- Keeps dust and splashes out of a robot's connector box, under a cover plate.
- Datum: centre of the plate.
- Plate: steel, 6 thick, 310 × 210, corner radius 10. Six M6 screws at x −143, 0 and 143, y ±93.
- Box: milled iron frame round an opening of 258 × 158, corner radius 14. Cables and a small board stand in the opening.
- The plate is taken off for repairs and put back with the same seal.
- Hall air at 5 to 40 °C, with some oil mist.
- 200 a year, one in each robot.

Both faces are flat, so a flat seal is enough. It is cut from 2 mm chloroprene sheet, which stands oil mist and recovers when the plate comes off. At 200 a year a water jet cuts it without a die. It must not be cut by laser: burnt chloroprene gives off hydrogen chloride, which harms lungs and corrodes the machine.

The outside follows the plate and the inside follows the opening. That leaves a band 26 mm wide, which keeps clear of cables and board. The six screw holes are 6.6 mm and lie inside the band, with 8.7 mm of rubber outside them and 10.7 mm inside, so the seal is closed on both sides of every screw.

Squeezed to 1.7 mm, the sheet gives up 15% of its thickness. The 0.3 mm takes up small errors of the laser-cut plate between screws that stand up to 186 mm apart.

The model, in OpenSCAD:

```openscad
// Plate gasket.

$fn = 96;

PLATE_W = 310;
PLATE_H = 210;
PLATE_RIM = 26;
PLATE_R = 10;
WINDOW_R = 14;
SCREW_CLEAR = 6.6;
GASKET_T = 2;

PLATE_SCREWS = [for (i = [-1, 0, 1], j = [-1, 1]) [i * (PLATE_W / 2 - 12), j * (PLATE_H / 2 - 12)]];

module oblong(w, h, r) {
    offset(r = r)
        square([w - 2 * r, h - 2 * r], center = true);
}

linear_extrude(height = GASKET_T)
    difference() {
        oblong(PLATE_W, PLATE_H, PLATE_R);
        oblong(PLATE_W - 2 * PLATE_RIM, PLATE_H - 2 * PLATE_RIM, WINDOW_R);
        for (p = PLATE_SCREWS)
            translate(p)
                circle(d = SCREW_CLEAR);
    }
```
